This is one half of the front ground wheel in a robot's rubber track. Two such discs share a spindle, one on either side of the track's guide lugs.

Measured from the track's middle plane:

- The spindle is 15 mm across out to 58 mm, then M10 out to 77 mm. It takes a washer 25 mm across and 4 mm thick, and a lock nut.
- The bearing's inner ring, 20.4 mm across, ends at 37 mm. So do the outer ring and its housing, which stand still.
- The guide lugs reach out to 40 mm.
- The track's inner face is 63 mm below the spindle's axis. It has a shallow gutter from 41 to 49 mm and is flat from there to its edge at 75 mm.
- Worst load: 2.3 kN on the rim.
- Grit, mud and water.
- 800 a year.

The disc has to press on a ring that turns, right beside parts that do not. A 20 mm boss reaches in to 37 mm and touches the inner ring alone; the disc's back stays 6 mm clear, at 43 mm. That also leaves 3 mm to the lugs, so the disc guides the track.

The rim, 126 mm across, runs out to 67 mm and bears on 18 mm of flat track beyond the gutter. The middle of that band, at 58 mm, lies within the length of the disc's bore, which runs from 37 to 60 mm.

A 30 mm recess, down to 60 mm, sinks the washer and gives a socket room.

It is turned from a 6061 billet; 800 a year would not repay a die. A groove 5 mm deep is turned into each face, which saves about 80 g and leaves a 19 mm web.

CAD program (build123d, mm):

```python
"""Road disc."""

from build123d import *

LEAD_IN = 0.5
ROAD_D = 126
IDLER_D = 140
ROLLER_D = 100
PLATE, FRAME_V = 5, 32
FRAME_OUT = FRAME_V + PLATE
BEARINGS = {"6002": (15, 20.4, 32, 9), "6003": (17, 22.8, 35, 10), "6005": (25, 32, 47, 12), "3201": (12, 18.4, 32, 15.9)}  # bore, inner ring, outside, width
DISC_BOSS_D, DISC_BACK_V, DISC_RIM_V, DISC_FACE_V, DISC_NUT_V, DISC_RECESS_D = 20, 43, 67, 72, 60, 30
DISHES = {IDLER_D: (25.5, 53, 5), ROAD_D: (25.5, 42, 5), ROLLER_D: (21.5, 28.5, 3)}  # inner and outer radius, depth


def bored(d, mouth, floor):
    """The half section of a bore from its mouth, which has a lead-in, to its floor."""
    lead = LEAD_IN if floor > mouth else -LEAD_IN
    return outline([(0, mouth), (d / 2 + LEAD_IN, mouth), (d / 2, mouth + lead), (d / 2, floor), (0, floor)], plane=Plane.XZ)


def outline(points, radius=0, plane=Plane.XY):
    """A closed outline with rounded corners."""
    area = sum(a[0] * b[1] - a[1] * b[0] for a, b in zip(points, points[1:] + points[:1]))
    with BuildSketch(plane) as sketch:
        Polygon(*(points if area > 0 else points[::-1]), align=None)
        if radius:
            fillet(sketch.vertices(), radius)
    return sketch.sketch


def dish(d, face, way):
    """The half section of the round-cornered groove in a wheel's face."""
    inner, outer, depth = DISHES[d]
    with BuildSketch(Plane.XZ) as section:
        with Locations(((inner + outer) / 2, face + way * depth)):
            RectangleRounded(outer - inner, 4 * depth, depth)
    return section.sketch


def disc_blank(d):
    r, bore, crown = d / 2, BEARINGS["6002"][0] / 2 + 0.025, DISHES[d][1]
    with BuildPart() as part:
        revolve(outline([(0, FRAME_OUT), (DISC_BOSS_D / 2, FRAME_OUT), (DISC_BOSS_D / 2, DISC_BACK_V), (r - 2, DISC_BACK_V), (r, DISC_BACK_V + 2),
                         (r, DISC_RIM_V), (crown, DISC_FACE_V), (0, DISC_FACE_V)], plane=Plane.XZ), Axis.Z)
        revolve(bored(2 * bore, FRAME_OUT, DISC_FACE_V), Axis.Z, mode=Mode.SUBTRACT)
        revolve(bored(DISC_RECESS_D, DISC_FACE_V, DISC_NUT_V), Axis.Z, mode=Mode.SUBTRACT)
    return part.part


d = ROAD_D

with BuildPart() as part:
    add(disc_blank(d))
    revolve(dish(d, DISC_FACE_V, 1), Axis.Z, mode=Mode.SUBTRACT)
    if d > ROLLER_D:
        revolve(dish(d, DISC_BACK_V, -1), Axis.Z, mode=Mode.SUBTRACT)

result = part.part
```
